A frame clamped to an MRI patient table has two rails lying across it. This part joins their ends at one table edge. Datums: the rails' end faces and the midline between the rails.

- Rails: 38.1 mm wide, middles 174.0 mm from the midline, rebated underneath 9.525 mm deep for 129.5 mm from the end. The part lies flush in the rebates, flat on the table.
- M8 threads in each rail: 60.3 and 104.8 mm from the end, 172.0 mm from the midline.
- A hook's upright 19.85 mm spigot slides through the part below each rail, 15.9 mm from the end and 174.0 mm from the midline. It brings 1.3 N·m of tilting moment when someone leans on the frame.
- A square-cornered base, 304.8 mm wide, slides between the rails and must stop 34 to 34.5 mm from the end. Its brackets reach over the rails and keep it within 0.15 mm of the midline.
- Non-magnetic, wiped with alcohol.
- 10 a year.

The part has to keep two rails parallel, guide two spigots and stop the base, all within the depth of the rebates. One flat U does this: two legs as wide as the rails, and a back along the table's edge. I mill it from acetal plate, faced to 9.525 mm. Acetal is non-magnetic, stands alcohol and lets the spigots slide.

The back is 33.02 mm wide. Its inside corners have a radius of 6.35 mm, which suits the cutter and also makes the stop: the base has 2.54 mm of room at each side, so its corners meet the curves 1.27 mm early, at 34.3 mm.

The spigot holes are 20 mm, which leaves 0.15 mm of play and 5.9 mm of material towards the end. The four M8 screws are countersunk from below, because the underside lies on the table.

The model, in OpenSCAD:

```openscad
/*
Connector. x is measured from the middle of the rails' length, so their end faces are at x = 234.95; y from the midline; z up from the table.
*/

$fn = 96;

IN = 25.4;
PLATE = 0.375 * IN;
CORNER_R = 0.25 * IN;
M8_CLEAR = 8.4;
M8_SINK = 17.3;
FRAME_L = 18.5 * IN;
FRAME_W = 15.2 * IN;
TABLE_W = 16 * IN;
RAIL_W = 1.5 * IN;
RAIL_Y = (FRAME_W - RAIL_W) / 2;
CONNECTOR_LEG = 5.1 * IN;
CONNECTOR_BACK = 1.3 * IN;
FRAME_SCREW_X = [FRAME_L / 2 - 2.375 * IN, FRAME_L / 2 - 4.125 * IN];
FRAME_SCREW_IN = 2;  // from the rail's middle towards the midline, to meet the rail's threads
HOOK_W = (FRAME_L - TABLE_W) / 2;
CLAMP_X = (FRAME_L - HOOK_W) / 2;
GUIDE_D = 20;
eps = 0.01;

frame_holes = [for (x = FRAME_SCREW_X, y = [FRAME_SCREW_IN - RAIL_Y, RAIL_Y - FRAME_SCREW_IN]) [x, y]];

module opening() {
    translate([-CONNECTOR_BACK, 0, -eps])
        linear_extrude(PLATE + 2 * eps)
            offset(r = CORNER_R)
                offset(delta = -CORNER_R)
                    square([FRAME_L, FRAME_W - 2 * RAIL_W], center = true);
}

// 90 degree countersink, open at the underside
module screw_hole() {
    rotate_extrude()
        polygon([
            [0, -eps],
            [M8_SINK / 2 + eps, -eps],
            [M8_CLEAR / 2, (M8_SINK - M8_CLEAR) / 2],
            [M8_CLEAR / 2, PLATE + eps],
            [0, PLATE + eps]
        ]);
}

difference() {
    translate([(FRAME_L - CONNECTOR_LEG) / 2, 0, 0])
        linear_extrude(PLATE)
            square([CONNECTOR_LEG, FRAME_W], center = true);

    opening();

    for (p = frame_holes)
        translate(p)
            screw_hole();

    for (y = [-RAIL_Y, RAIL_Y])
        translate([CLAMP_X, y, -eps])
            cylinder(d = GUIDE_D, h = PLATE + 2 * eps);
}
```
